A slotted disc on a vertical shaft tells us whether a motor has stalled. I need something to hold its optical switch, 2,000 a year, two to an instrument.

Take z from the top of the steel shelf and y backwards from the plane against which the switch's base sits. The disc's rim is 5 in front of that plane, at z 17.25. The switch weighs 2 g; its base is 24.6 x 6.3, stands upright, and has two M3 holes 19 apart, centred at z 17.25. The shelf has M3 threads at y 13 and 19, on the bracket's centre line.

A drive belt loops round the whole place between z 2.5 and 8.5. Inside it there is 18 mm of width at y 0 and 14 mm at y 23. The belt must come off upwards with the switch left in place. The motor's pulley begins at y 36.

The load is only a light switch, so what matters is that it stands square and stays inside the belt. A strip of galvanised steel, laser-cut and bent once, does that.

It is 10 wide, which leaves about 2 mm to the belt on each side where the loop is narrowest. The foot is 23 long and 2 thick, so it also stays below the belt. The upright is 31 high and covers the switch's base.

The switch's holes are 3.4, at heights 7.75 and 26.75. The inside radius of the bend is 2 and ends at height 4, so the lower nut still sits on flat metal. The foot has two 3.4 holes over the shelf's threads. Two screws keep the bracket from turning, and they lie far enough back for a key to reach them straight from above. The holes' play allows a small correction to the disc.

CAD program (CadQuery, mm):

```python
"""Encoder bracket."""

import cadquery as cq

SIDES = (-1, 1)  # the switch's lower hole, its upper hole
CLEAR = {2.2: 2.7, 2.5: 2.9, 3: 3.4, 4: 4.5}
BLOCK_T = 12
TOP_BLOCK_Z = 146
SHELF_Z = TOP_BLOCK_Z + BLOCK_T
SHELF_T = 3
PULLEY_Z = SHELF_Z + 4
PULLEY_H = 16
DISC_Z = PULLEY_Z + PULLEY_H
DISC_T = 0.5
SENSOR_HOLES = 19
ENCODER_Z = DISC_Z + DISC_T / 2
BRACKET_T, BRACKET_W, BRACKET_FOOT, BRACKET_H, BRACKET_HOLES = 2, 10, 23, 31, (13, 19)


def bent_angle(foot, height, t):
    """Section of a right-angled bend with an inner radius of t, from its outer corner and the ends of its legs."""
    return (
        cq.Workplane("YZ")
        .moveTo(foot, 0)
        .lineTo(2 * t, 0)
        .tangentArcPoint((0, 2 * t), relative=False)
        .lineTo(0, height)
        .lineTo(t, height)
        .lineTo(t, 2 * t)
        .tangentArcPoint((2 * t, t), relative=False)
        .lineTo(foot, t)
        .close()
    )


BRACKET_SENSOR_ZS = [ENCODER_Z - SHELF_Z - SHELF_T + s * SENSOR_HOLES / 2 for s in SIDES]

foot_holes = (
    cq.Workplane("XY")
    .pushPoints([(0, y) for y in BRACKET_HOLES])
    .circle(CLEAR[3] / 2)
    .extrude(BRACKET_T)
)
sensor_holes = (
    cq.Workplane("XZ")
    .pushPoints([(0, z) for z in BRACKET_SENSOR_ZS])
    .circle(CLEAR[3] / 2)
    .extrude(-BRACKET_T)
)

bracket = (
    bent_angle(BRACKET_FOOT, BRACKET_H, BRACKET_T)
    .extrude(BRACKET_W / 2, both=True)
    .cut(foot_holes)
    .cut(sensor_holes)
)

result = bracket
```
